- Job: keep hose water and wet grass out of a mower's chassis, between its underside and a removable hatch.
- Datum: centre line of the hatch; x across, y along, in mm.
- Chassis opening to seal round: x ±44, y −33 to 47.
- Hatch: a plastic plate 3.6 thick, x ±58, y −47 to 61, held only at x ±52, y −31 and 46. It must not bow between these points.
- At each of them a 7 mm round stop on the hatch reaches the chassis and holds the two faces 1.3 apart.
- The hatch is opened for battery changes, so the seal has to recover.
- Two per mower, 10,000 a year.

A flat seal for a fixed 1.3 mm gap can be cut from sheet. I take 2 mm closed-cell EPDM sponge, which is then squeezed 35%, takes up no water and springs back, and cut it on a steel-rule die.

The hatch is held only at its corners, so the seal's push has to stay small. A sheet over the hatch's whole face would cover about 5,400 mm². This one is a band 4 to 5 mm wide round the opening, with an ear at each fixing point, and covers about 1,800 mm². At the same squeeze it pushes a third as hard.

The ears carry 7.6 mm holes that drop over the hatch's stops, so they locate the band while the hatch is offered up from below.

The part in build123d (millimetres):

```python
"""Hatch gasket."""

import math
from build123d import *

SIDES = (1, -1)
GASKET = 2
HATCH_SCREWS = [(52, -31), (52, 46)]
HATCH_BAND, HATCH_EAR = 4, 6  # the gasket is a narrow band, which doesn't bow the hatch, with an ear round each screw
BAY_X = 43.5
BAY_Y = (-32.5, 46.5)


def both(points):
    """The places on the left and their mirror images."""
    return [(s * p[0], *p[1:]) for p in points for s in SIDES]


def whole(half):
    """A symmetric outline from the corners of its left half; ends on the centre line drop out."""
    half = [p for p in half if p[0]]
    return half + [(-p[0], *p[1:]) for p in reversed(half)]


def oblong(x0, x1, y0, y1, r=0):
    return [(x0, y0, r), (x1, y0, r), (x1, y1, r), (x0, y1, r)]


def outline(corners, grow=0.0, z=0.0):
    """A closed wire through corners (x, y, radius), moved outward by grow."""
    spots = [Vector(c[0], c[1], z) for c in corners]
    hand = math.copysign(1, sum(a.cross(b).Z for a, b in zip(spots, spots[1:] + spots[:1])))
    runs = []
    for k, spot in enumerate(spots):
        before, after = (spot - spots[k - 1]).normalized(), (spots[(k + 1) % len(spots)] - spot).normalized()
        turn = math.atan2(before.cross(after).Z, before.dot(after))
        spot += Vector(before.Y + after.Y, -before.X - after.X) * (hand * grow / (1 + before.dot(after)))
        radius = corners[k][2] if len(corners[k]) > 2 else 0
        if radius:
            radius = max(radius + grow * hand * math.copysign(1, turn), 0.3)
            back = radius * math.tan(abs(turn) / 2)
            runs.append([spot - before * back, spot + (after - before).normalized() * (radius / math.cos(turn / 2) - radius), spot + after * back])
        else:
            runs.append([spot])
    edges = []
    for run, following in zip(runs, runs[1:] + runs[:1]):
        edges += [Edge.make_three_point_arc(*run)] if len(run) > 1 else []
        edges += [Edge.make_line(run[-1], following[0])] if (run[-1] - following[0]).length > 1e-6 else []
    return Wire(edges)


def slab(corners, z0, z1, grow=0.0, on=Plane.XY):
    return Solid.extrude(Face(on * outline(corners, grow, z0)), on.z_dir * (z1 - z0))


def rod(d, z0, z1, x=0.0, y=0.0, on=Plane.XY):
    return (on.location * Pos(x, y, min(z0, z1))) * Solid.make_cylinder(d / 2, abs(z1 - z0))


def gasket(edge, hole, screws, d):
    with BuildPart() as sheet:
        add(slab(edge, 0, GASKET))
        add([slab(hole, 0, GASKET), *(rod(d, 0, GASKET, x, y) for x, y in screws)], mode=Mode.SUBTRACT)
    return sheet.part


def hatch_band():
    (x, front), (_, rear) = HATCH_SCREWS
    tip, waist = x + HATCH_EAR, BAY_X + 0.5 + HATCH_BAND
    return whole([(tip, front - HATCH_EAR, 5), (tip, front + HATCH_EAR, 5), (waist, front + HATCH_EAR, 2), (waist, rear - HATCH_EAR, 2), (tip, rear - HATCH_EAR, 5), (tip, rear + HATCH_EAR, 5)])


HATCH_GASKET = (hatch_band(), oblong(-BAY_X - 0.5, BAY_X + 0.5, BAY_Y[0] - 0.5, BAY_Y[1] + 0.5, 5), both(HATCH_SCREWS), 7.6)

result = gasket(*HATCH_GASKET)
```
